Behind each pallet of a palletizing station a long stop sticks out sideways from the base, level with its 60 mm high rear tube. Two horizontal M12 x 140 bolts, 110 mm apart, hold it to that tube. From the inner bolt, the pallet's edge lies between 250 and 1,590 mm, and a pallet truck may push there with 1 kN. At 1,610 mm an M16 levelling foot, its sole 127 mm across, stands under the stop. It is screwed through a threaded plate, 15 mm thick, that is welded under the stop, and its stem rises 36 mm above the stop's underside. Either stop must also accept a beacon post on top at 610 mm, with four M5 screws on 64 x 32 mm, the longer way along the stop; its cable arrives from the inner end and should be out of harm's way. The yearly need is 240, used indoors.

A closed tube suits all three jobs: it resists the push, hides the cable and takes the foot's stem. I use 60 x 60 x 5 square tube in S235, sawn to 1,745 mm, which matches the height of the base.

The worst push is at the pallet's outer corner, 1,480 mm beyond the outer bolt. That makes 1.48 kNm, and with the bolt holes taken off the section modulus is about 13,400 mm³, so the stress is about 110 MPa.

Tightening M12 bolts across a hollow tube would crush it. The two cross holes are therefore 17.5 mm, for sleeves that are welded through. An 18 mm hole in the lower wall lets the foot's stem in.

At the 1,610 mm of the brief, the foot is in the way of a pallet that reaches out to 1,590 mm. There its sole juts out 30 mm in front of the stop, so the pallet's corner strikes it or is set down on it. I therefore put the hole 60 mm farther out, at 1,670 mm from the inner bolt, where the sole stands 16 mm beyond the pallet's edge. This departs from the place in the brief, so I ask the designer of the threaded plate and the foot to set both 60 mm outward too.

On top, four M5 threads use the full 5 mm wall, about six turns, and a 16 mm hole between them passes the beacon's cable. Both arms get these holes, so there is one part for left and right.

The part in build123d (millimetres):

```python
"""Stop arm, lying along x with its outer end toward +x and its top at +z. The inner bolt is at x = 50."""

from functools import cache
from build123d import *

TUBE, TUBE_WALL, TUBE_R = 60, 5, 6
STOP_START, STOP_END, STOP_FOOT = 20, 1765, 1720  # the foot's sole stands clear of the widest pallet
STOP_BOLTS = [50, 160]
SLEEVE_HOLE = 17.5
MAST_X = -660
MAST_SCREWS = (64, 32)
MAST_WAY = 16  # the beacon's cable runs inside stop arm and mast
DOWN = (Align.CENTER, Align.CENTER, Align.MAX)


def grid(across, along, z=0):
    return [Pos(x * across / 2, y * along / 2, z) for x in (-1, 1) for y in (-1, 1)]


def flipped(places):
    return [place * Rot(180, 0, 0) for place in places]


def holes(places, d, depth, above=0):
    """Holes down each place's z; on a round face they start a little above it."""
    with Locations(*[place * Pos(0, 0, above) for place in places]):
        Cylinder(d / 2, depth + above, align=DOWN, mode=Mode.SUBTRACT)


STOP_BOLT_HOLES = [Pos(x, -TUBE / 2, 0) * Rot(90, 0, 0) for x in STOP_BOLTS]
MAST_THREADS = [Pos(-MAST_X, 0) * place for place in grid(*MAST_SCREWS, TUBE / 2)]


@cache
def box_section(size, wall, radius):
    with BuildSketch() as sketch:
        RectangleRounded(size, size, radius)
        RectangleRounded(size - 2 * wall, size - 2 * wall, radius - wall, mode=Mode.SUBTRACT)
    return sketch.sketch


@cache
def make_stop_arm():
    with BuildPart() as arm:
        extrude(Plane.YZ.offset(STOP_START) * box_section(TUBE, TUBE_WALL, TUBE_R), STOP_END - STOP_START)
        holes(STOP_BOLT_HOLES, SLEEVE_HOLE, TUBE)
        holes(flipped([Pos(STOP_FOOT, 0, -TUBE / 2)]), 18, TUBE_WALL)
        holes(MAST_THREADS, 5, TUBE_WALL)
        holes([Pos(-MAST_X, 0, TUBE / 2)], MAST_WAY, TUBE_WALL)
    return arm.part


result = make_stop_arm()
```
